Three soft limbs meet at the centre of a module that lies on a table and stands up on its tips. This plate lies under their roots and holds them together. Take the datum at its centre.

The roots sit on top, 10 mm out and 120 degrees apart. Two nylon ties, 1.8 by 0.8 mm, clamp each root to the plate. They cross it 5.3 mm either side of the limb's axis, and are turned 12 degrees so that their outer ends splay away from that axis. The two legs of a loop are 6.6 mm apart inside, centred 10 mm out along the limb, and the loop passes underneath.

Each root can bring a bending moment of 30 N·mm. Stay inside a 40 mm circle and under 4 mm thick, or the limbs will not lie down. Indoors; 20 a year.

A flat plate does the whole job, so I cut it by laser from 3 mm acrylic.

Each tie goes down through a hole and comes back round the plate's edge. That needs six holes instead of twelve. They are 3 mm across and centred 5.6 mm out along the limb and 4.4 mm to each side, where the tie's inner leg bears on the hole's wall. The nearest two holes keep 2.3 mm of plate between them.

The edges under the limbs lie 13.0 mm from the centre, where the outer legs come down, so the loops pull tight without slack. The other three edges lie 16.5 mm out, and the corners are rounded to 3 mm.

Strength is no issue. Across one pair of holes, about 25 mm of width remains. The 30 N·mm gives 30 / (25 × 9 / 6) = 0.8 MPa.

The part in build123d (millimetres):

```python
"""Hub plate."""

from math import cos, radians, sin, sqrt
from build123d import *

THIRDS = (0, 120, 240)
ROOT_WAIST = 3.3
ROOT_AT = 10  # from the module's centre to each root lobe
PLATE_T, PLATE_CORNER, PLATE_FILLET, TIE_HOLE_D = 3, 16.5, 3, 3
ROOT_TIE_W = 1.8
ROOT_TIE_Y = 5.3
ROOT_TIE_SPLAY = 12
ROOT_TIES = [Rot(0, 0, turn) * Pos(ROOT_AT, side * ROOT_TIE_Y) * Rot(0, 0, side * ROOT_TIE_SPLAY) for turn in THIRDS for side in (1, -1)]


def hub_plan():
    """Each tie goes down a hole and comes back round the plate's edge."""
    splay = radians(ROOT_TIE_SPLAY)
    side = ROOT_AT + ROOT_WAIST * cos(splay) - ROOT_TIE_W / 2 * sin(splay)
    hole = -ROOT_WAIST - sqrt(TIE_HOLE_D**2 - ROOT_TIE_W**2) / 2
    with BuildSketch() as plan:
        RegularPolygon(side, 3, major_radius=False, rotation=60)
        RegularPolygon(PLATE_CORNER, 3, major_radius=False, mode=Mode.INTERSECT)
        fillet(plan.vertices(), PLATE_FILLET)
        with Locations(*[tie * Pos(hole, 0) for tie in ROOT_TIES]):
            Circle(TIE_HOLE_D / 2, mode=Mode.SUBTRACT)
    return plan.sketch


with BuildPart() as plate:
    extrude(hub_plan(), amount=PLATE_T, dir=(0, 0, 1))

result = plate.part
```
